Behind each side opening of a floor robot's bumper sits an infrared sensor that measures the distance to the wall. We need the pane that closes the opening and carries the sensor.

Datum: the bumper's vertical axis, heights from the floor, with y pointing out through the middle of the opening.

- Bumper wall: ABS, 2.5 mm thick, outer radius 160.15 at height 48, leaning inward 0.6 mm over 54 mm of height.
- Opening: 45 x 11 mm at y 155, corner radius 3, middle at height 48. Its ends flare outward at 22.5 degrees.
- Sensor: front face 16 x 7 mm, flat, square to y, at y 155, fixed to the pane.

The pane must let infrared through, hide the sensor from view and stay put when the bumper hits furniture. It goes in from behind. Dust and cleaning cloths reach its outside. Quantity: 100,000 a year.

The pane has to be an optical part, a cover and a sensor bracket at once. I mould it in PC, which is tough enough for a bumper, in a polished mould. It is tinted nearly black with a dye that passes infrared.

- **Plug and rim:** a 44.7 x 10.7 mm plug enters the opening. Behind it a 50 x 16 mm rim, 1.4 mm thick, is glued to the wall's inside. A push from outside is held by this glue alone, so the rim overlaps the wall by 2.5 mm above and below.
- **Curve:** front and back follow the bumper's curve and lean, so the glue film stays even.
- **Sunk face:** the front lies 1.4 mm below the bumper's skin. Walls and upright legs then rub the bumper and not the optical face. A straight level rail thinner than 11 mm, at the opening's height, can still touch it: from the middle of the opening to its ends the skin curves back 1.8 mm, which is 0.4 mm more than the face is sunk.
- **Sensor seat:** a pad 18 x 8 mm on the curved back ends flat at y 155. The 16 x 7 mm sensor is glued there without a wedge of air.

The part in build123d (millimetres):

```python
"""Side window."""

import functools
from build123d import *

SHOULDER_Z = 71
SKIN, SKIN_LEAN, FOOT_BEVEL = 2.5, 0.6, 1
BUMPER_R = 160.5
BUMPER_FOOT_Z = 15.5
LIP_R = 141
SIDE_WINDOW = (45, 11, 48, 3)
LENS_SINK = 1.4
LENS_RIM = 2.5
LENS_BACK = 1.4
WALL_SENSOR_R = 155
CUT = Mode.SUBTRACT


def turned(profile, arc=360, start=0, fillets=None):
    """A profile of (radius, z) points, turned about z; `fillets` gives the radius at some of these points."""
    with BuildPart() as body:
        with BuildSketch(Plane.XZ.rotated((0, 0, start))) as section:
            Polygon(*profile, align=None)
            for corner, r in (fillets or {}).items():
                fillet(section.vertices().sort_by_distance(corner)[0], r)
        revolve(axis=Axis.Z, revolution_arc=arc)
    return body.part


def window(w, h, z, r, y0, y1, x=0):
    """An opening w by h about the height z, along y."""
    with BuildPart() as body:
        with BuildSketch(Plane.XZ.offset(-y0)):
            with Locations((x, z)):
                RectangleRounded(w, h, r) if r else Rectangle(w, h)
        extrude(amount=y1 - y0, dir=(0, 1, 0))
    return body.part


def skin_r(r, foot, z):
    """Outer radius at the height z of a wall that is r at its foot."""
    return r - SKIN_LEAN * (z - foot - FOOT_BEVEL) / (SHOULDER_Z - foot - FOOT_BEVEL)


def skin_core(r, foot, under):
    """All that lies deeper than `under` behind the outside of a wall."""
    return turned([(0, foot), (skin_r(r, foot, foot) - under, foot), (skin_r(r, foot, SHOULDER_Z - 1) - under, SHOULDER_Z - 1), (0, SHOULDER_Z - 1)])


def lens(w, h, z, r):
    """A curved pane that fills a window of the bumper, with a rim that is glued behind the wall."""
    core = functools.partial(skin_core, BUMPER_R, BUMPER_FOOT_Z)
    with BuildPart() as pane:
        add(window(w - 0.3, h - 0.3, z, r - 0.15, LIP_R, 170) & core(LENS_SINK))
        add(window(w + 2 * LENS_RIM, h + 2 * LENS_RIM, z, r + LENS_RIM, LIP_R, 170) & core(SKIN))
        add(core(SKIN + LENS_BACK), mode=CUT)
    return pane.part


with BuildPart() as pane:
    add(lens(*SIDE_WINDOW))
    add(window(18, 8, SIDE_WINDOW[2], 1, WALL_SENSOR_R, WALL_SENSOR_R + 2))  # flat for the wall sensor

result = pane.part
```
